Design the clockwise propeller (seen from above) for a four-rotor toy weighing 37 g. Each propeller lifts 0.09 N in a hover, at about 27,000 rpm; the motor is rated at 0.55 mN m. Full throttle is about 31,000 rpm.

Heights are from the top of the motor's bush. The plain steel shaft, 0.8 mm in diameter, ends at 4.9 mm. Two motor clips reach 0.9 mm high, from 2.4 mm radius outward, and nothing else under the sweep stands higher than 1 mm. Sideways there is 19.5 mm of radius free, and overhead 10 mm.

Parents change propellers by hand, in dry or damp rooms, and the blades will hit walls. Our moulds need 0.6 mm of wall, thin edges aside. We need 400,000 a year.

Nylon (PA6) suits a blade that must bend in a knock and a hub that must grip a smooth shaft. It is moulded in one piece.

The bore is 0.76 mm, held to -0.04/+0.02, so it grips the 0.8 mm shaft even at its widest. It is blind and 4 mm deep: the shaft's end stops the hub 0.9 mm above the bush, so nobody can push it on too far.

Two blades sweep 35.9 mm, about 1.5 mm inside the free radius. Pitch falls from 28 degrees near the hub to 14 at the tip, because the tip moves faster. The section is a cambered aerofoil 0.62 mm thick, just above the moulding limit, with a ridge along its back and a 0.22 mm trailing edge.

At 31,000 rpm a blade of 0.067 g pulls about 7 N on a root of 2 mm², some 4 MPa, which is low for nylon.

The back of each blade has a raised letter A near the hub, 2 mm tall and 0.1 mm high. Without it nothing would tell the part from its anticlockwise twin, and a parent who fits the wrong one gets a rotor that pushes down. Both blades carry the letter, so the rotor stays in balance. The twin's designer is asked for a B of the same size in the same place, and the instructions have to show that A belongs at the front right and rear left.

The model, in build123d:

```python
"""Propeller A, which turns clockwise (hand -1). z = 0 is the hub's underside, 0.9 mm above the top of the motor's bush; MOTOR_Z and HUB_Z are heights in the whole aircraft."""

from math import radians, tan
from build123d import *

DRAFT = 1
MOTOR_L = 15
MOTOR_Z = 7.6
SHAFT_L = 5.4
HUB_D, HUB_Z, HUB_H, HUB_BORE, BLADE_Z = 3.8, 24, 6, 0.76, 4
BORE_DEPTH = MOTOR_Z + MOTOR_L + SHAFT_L - HUB_Z  # blind: the shaft's end stops the hub 0.9 over the motor's bush
DIMPLE_D, DIMPLE_DEPTH = 0.8, 0.9
BLADE_T = 0.62
BLADE_CAMBER, BLADE_NOSE, BLADE_TAIL, BLADE_EDGE = 0.06, 0.25, 0.85, 0.22  # camber as a share of the chord; the tail runs out to the edge
RIDGE_H, RIDGE_AT = 0.14, 0.4  # the ridge along a blade's back, at a share of the chord
BLADE = [(1, 1.1, -1.2, 30), (4, 1.6, -2.6, 28), (8, 2.4, -3.5, 23), (12, 2.9, -3.6, 18), (14.5, 3, -3.3, 16)]
BLADE_TIP = [BLADE[-1], (16.3, 2.9, -2.7, 15), (17.3, 2.6, -2, 14), (17.9, 1.3, -0.9, 14)]
LETTER_RISE = 0.12  # straight up, which is 0.1 square to the sloping blade
LETTER_LEGS = [(5, 0.25), (7, 0.85), (7, 1.25), (5, 1.85), (5, 1.5), (6.5, 1.05), (5, 0.6)]  # (radius, across), between the ridge and the tail
LETTER_BAR = [(5.5, 0.65), (5.8, 0.65), (5.8, 1.45), (5.5, 1.45)]


def lean(height, angle=DRAFT):
    return height * tan(radians(angle))


def around(shape, angles):
    return [shape.rotate(Axis.Z, angle) for angle in angles]


def outline(points, radius=0):
    anticlockwise = sum(a[0] * b[1] - b[0] * a[1] for a, b in zip(points, [*points[1:], points[0]])) > 0
    with BuildSketch() as sketch:
        Polygon(*(points if anticlockwise else points[::-1]), align=None)
        if radius:
            fillet(sketch.vertices(), radius)
    return sketch.sketch


def turned(profile):
    """A solid of revolution about z, from (radius, z) corners."""
    with BuildPart() as solid:
        revolve(Plane.XZ * outline(profile), Axis.Z)
    return solid.part


def post(radius, z0, z1, at=(0, 0), draft=DRAFT):
    """A round boss or core pin that narrows from z0 to z1."""
    return Pos(*at) * turned([(0, z0), (radius, z0), (radius - lean(abs(z1 - z0), draft), z1), (0, z1)])


def blade_section(station, hand):
    """A cambered aerofoil with a round nose, whose back rises to a ridge and falls to a thin trailing edge."""
    radius, lead, trail, pitch = station
    chord = lead - trail

    def skin(y, rise):
        """A point that stands so far off the blade's hollow face."""
        bow = 4 * BLADE_CAMBER / chord
        slope = lean(1, pitch) + bow * (lead + trail - 2 * y)
        return Vector(hand * y, BLADE_Z - BLADE_T / 2 + lean(y + 0.3, pitch) + bow * (lead - y) * (y - trail) + rise * (1 + slope ** 2) ** 0.5)

    front, ridge, shoulder = lead - BLADE_NOSE, lead - RIDGE_AT * chord, trail + BLADE_TAIL
    with BuildSketch(Plane.YZ.offset(radius)) as section:
        with BuildLine():
            ThreePointArc(skin(front, 0), skin(lead, BLADE_T / 2), skin(front, BLADE_T))
            for foot in (front, shoulder):
                ThreePointArc(skin(foot, BLADE_T), skin((foot + ridge) / 2, BLADE_T + RIDGE_H / 2), skin(ridge, BLADE_T + RIDGE_H))
            Polyline(skin(shoulder, BLADE_T), skin(trail, BLADE_EDGE), skin(trail, 0))
            ThreePointArc(skin(trail, 0), skin((front + trail) / 2, 0), skin(front, 0))
        make_face()
    return section.sketch


def blade(hand):
    with BuildPart() as solid:
        for stations in (BLADE, BLADE_TIP):
            loft([blade_section(station, hand) for station in stations])
    return solid.part


def letter_a():
    """The raised A on a clockwise blade's back: the blade's own shape, lifted within the letter's outline."""
    with BuildSketch() as plan:
        add([outline(LETTER_LEGS), outline(LETTER_BAR)])
    with BuildPart() as letter:
        extrude(plan.sketch, HUB_H)
        add(Pos(0, 0, LETTER_RISE) * blade(-1), mode=Mode.INTERSECT)
    return letter.part


hand = -1

with BuildPart() as rotor:
    add(turned([(0, 0), (HUB_D / 2 - 0.3, 0), (HUB_D / 2, BLADE_Z), (HUB_D / 2 - lean(1.7), HUB_H - 0.3), (HUB_D / 2 - 0.3, HUB_H), (0, HUB_H)]))
    add(around(blade(hand), (0, 180)))
    add(around(letter_a(), (0, 180)))  # tells the part from its anticlockwise twin
    add(turned([(0, 0), (HUB_BORE / 2 + 0.25, 0), (HUB_BORE / 2, 0.3), (HUB_BORE / 2, BORE_DEPTH), (0, BORE_DEPTH)]), mode=Mode.SUBTRACT)
    add(post(DIMPLE_D / 2, HUB_H, HUB_H - DIMPLE_DEPTH), mode=Mode.SUBTRACT)

result = rotor.part
```
